Each of a robot's two arms, two a year in all, is a foam-board strip 75 x 22 mm, reaching 64 mm from the shoulder axis toward the hand, and this piece joins it to a plastic servo horn against 0.18 N m when a visitor holds the arm. The horn is 1.5 mm thick with a 7.2 mm hub; one leg narrows from 5.4 mm at the axis to 3.6 mm at 16 mm toward the hand, where it ends round, and a clipped one narrows to the same round end, centred 6 mm the other way, while a 12 mm washer clamps it from the strip's side. Two 0.8 mm lamp wires run from 57.5 mm out to a point 8 mm beside the axis, and the body's wall lies 2.5 mm from the horn's outer face.

A foam strip would tear if a narrow horn were glued straight to it. This plate takes the torque by shape and hands it to the strip over almost the whole inner face, so it has the strip's own outline of 75 x 22 mm.

It is cut from 1.5 mm ABS sheet, the horn's own thickness. Horn and plate then lie flush under the washer, and 1 mm stays free to the wall.

The window follows the horn with 0.1 mm for glue. Between the centres of the horn's ends, 22 mm apart, 0.18 N m makes about 8 N, which the plate's edges carry easily.

A 2.5 mm slit leads the two wires from the wrist to 8 mm beside the axis. It runs at a slant and stays more than 2 mm clear of the window. With the wires sunk in it, nothing rubs on the wall. Turned over, the same plate serves the other arm.

CAD program (OpenSCAD, mm):

```openscad
// Arm plate. The left one; turned over, it is the right one. It takes the horn's torque to the whole of the arm's paper face.

$fn = 96;

GLUE_LINE = 0.1;  // all round the horn
ARM_L = 75;
ARM_W = 22;
ARM_TIP = ARM_L - ARM_W / 2;  // from the shoulder axis
ARM_PLATE_T = 1.5;  // ABS under the board, which the horn is keyed into
SLIT_W = 2.5;
SLIT_R = 8;  // wire slit, ending at SLIT_R beside the axis
SLEEVE_L = 7;
SLEEVE_OUT = 2;
HAND_HOLE_DEPTH = SLEEVE_L - SLEEVE_OUT;
WRIST_X = ARM_TIP - HAND_HOLE_DEPTH - 1.5;  // where the wires turn into the slit
HORN_HUB = 7.2;
HORN_ROOT = 5.4;
HORN_TIP = 3.6;
HORN_REACH = 16;
HORN_TAIL = 6;  // the double horn's second arm is clipped, to lie inside the shoulder

module horn_outline(play = 0) {
    root = HORN_ROOT / 2 + play;
    tip = HORN_TIP / 2 + play;
    circle(HORN_HUB / 2 + play);
    polygon([
        [-HORN_TAIL, -tip], [0, -root], [HORN_REACH, -tip],
        [HORN_REACH, tip], [0, root], [-HORN_TAIL, tip]
    ]);
    for (x = [HORN_REACH, -HORN_TAIL])
        translate([x, 0]) circle(tip);
}

SLIT_ENDS = [[0, SLIT_R], [WRIST_X, 0]];

module slit() {
    hull()
        for (end = SLIT_ENDS)
            translate(end) circle(d = SLIT_W);
}

linear_extrude(ARM_PLATE_T)
    difference() {
        translate([ARM_TIP - ARM_L / 2, 0])
            square([ARM_L, ARM_W], center = true);
        horn_outline(GLUE_LINE);
        slit();
    }
```
